A pair of these holds the rod end of a tilting actuator on a wheelchair's cross-member. The pin's axis is the datum.

- Pin: 10 mm, across the chair.
- Cross-member: its flat rear face stands 21 mm ahead of the axis. The face is 40 mm high, and its middle lies 3 mm below the axis. It is welded aluminium.
- Rod end: 25 mm wide between the two lugs. It reaches 12 mm past the pin and swings about 10 degrees.
- Load: 6,000 N on the pair, forward and up at 18 to 28 degrees; the rod can also pull.
- 1,000 a year, coated, for outdoor use.

Each lug carries 3,000 N. I cut it by laser from 6 mm 6061-T6 plate, which welds to the member, and finish the hole to 10.2 mm in a drill jig so that the pair lines up. The pin bears with 3,000 / (10 x 6) = 50 MPa.

The foot is 34 mm high and centred on the member's face. At 28 degrees the push bends it with 37 N m; over 6 x 34² / 6 = 1,156 mm³ that is 32 MPa, and direct compression adds 13. Beside a weld 6061 keeps about 110 MPa.

From the foot the plate tapers to a rounded end 14 mm behind the axis. That leaves 9 mm of metal behind the hole for when the rod pulls.

The part in build123d (millimetres):

```python
"""Rod lug."""

import math
from build123d import *

RAIL_Z = 188
THRUST_X = 420
THRUST_W = 60
KNEE = (-175, 99)
TRACK_DROOP = 1.5
NOSE_T = 6
EYE = (250, 0)
ACTUATOR_ANGLE = 18.5
ACTUATOR_L = 310
EYE_PIN = 10


def rounded_path(corners, radii, closed):
    """Lines through the corners, joined by arcs of the radii."""
    stops = []
    for k, (corner, radius) in enumerate(zip(corners, radii)):
        if not radius:
            stops.append((corner, None, corner))
            continue
        back, on = (corners[k - 1] - corner).normalized(), (corners[(k + 1) % len(corners)] - corner).normalized()
        half = math.radians(back.get_angle(on)) / 2
        reach = radius / math.tan(half)
        stops.append((corner + back * reach, corner + (back + on).normalized() * (radius / math.sin(half) - radius), corner + on * reach))
    edges = []
    for (start, middle, end), after in zip(stops, stops[1:] + [stops[0] if closed else None]):
        if middle is not None:
            edges.append(Edge.make_three_point_arc(start, middle, end))
        if after and (after[0] - end).length > 1e-5:
            edges.append(Edge.make_line(end, after[0]))
    return Wire(edges)


def outline(*corners):
    """A face from corners (x, y) or (x, y, radius)."""
    if sum(a[0] * b[1] - a[1] * b[0] for a, b in zip(corners, corners[1:] + corners[:1])) < 0:
        corners = corners[::-1]
    return Face(rounded_path([Vector(*c[:2]) for c in corners], [c[2] if len(c) > 2 else 0 for c in corners], True))


def holes(diameter, points, mode=Mode.SUBTRACT):
    """Circles in the open sketch."""
    with Locations(*points):
        Circle(diameter / 2, mode=mode)


SIDE_VIEW = Location(Plane.XZ)


def frame(parent, point, angle=0.0, w=0.0):
    return parent * Location((*point[:2], w), (0, 0, angle))


def seen_from(parent, place):
    """Where a place lies in another frame."""
    return tuple((parent.inverse() * place).position)[:2]


TRACK = frame(SIDE_VIEW, KNEE, -TRACK_DROOP)
ACTUATOR = frame(TRACK, EYE, ACTUATOR_ANGLE + TRACK_DROOP)
ROD_EYE = seen_from(SIDE_VIEW, frame(ACTUATOR, (ACTUATOR_L, 0)))

reach, low = THRUST_X - THRUST_W / 2 - ROD_EYE[0], RAIL_Z - ROD_EYE[1]
with BuildPart() as part:
    with BuildSketch():
        add(outline((reach, low - 17), (reach, low + 17), (-14, 12, 11), (-14, -13, 11)))
        holes(EYE_PIN + 0.2, [(0, 0)])
    extrude(amount=NOSE_T / 2, both=True)

result = part.part
```
